Each front arm of a folding cargo drone starts with a short fixed tube between the frame and the fold hinge. Distances run from the tube's end in the frame.
- Frame: a split round socket of 50 mm grips the first 70 mm, with an upright M6 cross bolt at 24 mm.
- Hinge: a socket with a 50.1 mm bore is bonded on from 142 to 218 mm, where it has its stop, with an upright M5 cross bolt at 158 mm.
- The two bolts set the rotor's angle, so they must fit closely.
- Four 6 mm power leads and three thin ones run through it. One thin lead leaves at 130 mm, through a grommet for a 7.5 mm hole. An antenna's 50 mm pipe clamp sits at 108 mm.
- Load: 650 N upward, 830 mm from the edge of the frame's socket.
- 6,000 a year, used outdoors.

Bending decides this part: 650 N × 0.83 m = 540 N m at the edge of the frame's socket. The sockets fix the outside at 50 mm, and the leads want the inside open, so only wall and alloy are free.

A 2 mm wall gives a section modulus of 3,480 mm³ and 155 MPa. In 7075-T6 that leaves a factor of about three for gusts and hard landings; 6061-T6 would leave less than two. Drawn tube comes in this size, so the part is sawn to 218 mm and drilled in a jig, with no other shaping. Bare 7075 corrodes outdoors, so the tube is then anodised black.

The cross-bolt holes are 6.1 and 5.1 mm, only 0.1 mm over their bolts, to hold the rotor's angle. They pierce the top and bottom, where bending is highest, but both lie inside sockets that share the load. The lead's 7.5 mm hole is in the free length, so it goes in the side, where lift hardly stretches the wall.

The part in CadQuery (millimetres):

```python
"""Front root tube."""

import cadquery as cq

FOLD_FRONT = 632
TUBE_D = 50
TUBE_WALL = 2
ROOT_END = 900
ROOT_BOLT_AT = 876
ROOT_BLOCK = 50
ROOT_CROSS_BOLT = 110
COAX_AT = 138  # the antenna's lead leaves by the tube's side, where lift doesn't stretch the wall
GROMMET_D = 7.5
FITTED = {5: 5.1, 6: 6.1}  # the cross bolts along an arm clock its rotor axis, each to 0.2 degrees


def root_tube_holes(fold):
    """x runs outward from the tube's end in the frame."""
    through = (
        cq.Workplane("XY")
        .moveTo(ROOT_END - ROOT_BOLT_AT, 0)
        .circle(FITTED[6] / 2)
        .moveTo(ROOT_END - fold - ROOT_CROSS_BOLT, 0)
        .circle(FITTED[5] / 2)
        .extrude(TUBE_D / 2, both=True)
    )
    coax = (
        cq.Workplane("XZ", origin=(ROOT_END - fold - COAX_AT, -TUBE_D / 2, 0))
        .circle(GROMMET_D / 2)
        .extrude(-(TUBE_WALL + 1))
    )
    return through.add(coax).combine()


def root_tube_length(fold):
    return ROOT_END - fold - ROOT_BLOCK


def root_tube(fold):
    return (
        cq.Workplane("YZ")
        .circle(TUBE_D / 2)
        .circle(TUBE_D / 2 - TUBE_WALL)
        .extrude(root_tube_length(fold))
        .cut(root_tube_holes(fold))
    )


def make_front_root_tube():
    return root_tube(FOLD_FRONT)


result = make_front_root_tube()
```
